- Job: close the joint between a boiler's air box and its removable front panel, so that no air passes to or from the room. The panel comes off every year.
- Datum: midway between the two lower panel screws; x to the right, z up.
- Screws at x = ±165, z = 0 and 482. On each sits a steel spacer, 8 mm across, that sets the two faces 3 mm apart.
- Casing side: upright lips from x = 181 to 193 on both sides; cross rails from z = -9 to 11 and from 472 to 492.
- Panel side: flat out to x = ±190, from z = -9 to 492.
- The panel is thin sheet and bows a few tenths of a millimetre between its screws.
- Warm, dry air; years under squeeze.
- Yearly need: 30,000.

Thin sheet and only four screws call for a soft seal, so I use closed-cell EPDM sponge. Cut 4.8 mm thick and held at 3 mm, it is squeezed by 37.5%. If the panel bows 0.4 mm, 1.4 mm of squeeze remains.

The seal is a single frame, so there are no corner joints to leak. Its outside, 380 × 501 mm, follows the panel's flat. Its opening is 362 × 463 mm.

That makes the sides 9 mm wide, all of it on the casing's lips. The top and bottom are 19 mm wide, because the screws pass through them. The 8 mm holes fit round the spacers and leave at least 5 mm of foam on either side.

A steel-rule die cuts outline, opening and holes together. The frame is glued to the casing, so it stays in place when the panel comes off.

The part in CadQuery (millimetres):

```python
"""Panel seal, flat as cut: x to the right, y up (the brief's z), thickness along z.

The brief's datum, midway between the two lower screws, lies at x = 0, y = 87.
"""

import cadquery as cq

HALF = 195
HEIGHT = 582
LIP = 14
RAIL = 22
FLOOR = 100  # floor of the sealed compartment
SEAL_SCREWS = [(x, z) for x in (-165, 165) for z in (FLOOR - 13, HEIGHT - 13)]
FOAM = 4.8
SPACER_D = 8


def slab(size, r, height, centre=(0, 0)):
    """A rounded rectangle extruded up from the XY plane."""
    return (
        cq.Workplane("XY")
        .center(*centre)
        .rect(*size)
        .extrude(height)
        .edges("|Z")
        .fillet(r)
    )


low, high = FLOOR - RAIL, HEIGHT - 3
centre = (0, (low + high) / 2)

outer = slab((2 * HALF - 10, high - low), 4, FOAM, centre)
opening = slab((2 * (HALF - LIP), high - low - 38), 4, FOAM, centre)
screw_holes = cq.Workplane("XY").pushPoints(SEAL_SCREWS).circle(SPACER_D / 2).extrude(FOAM)

result = outer.cut(opening).cut(screw_holes)
```
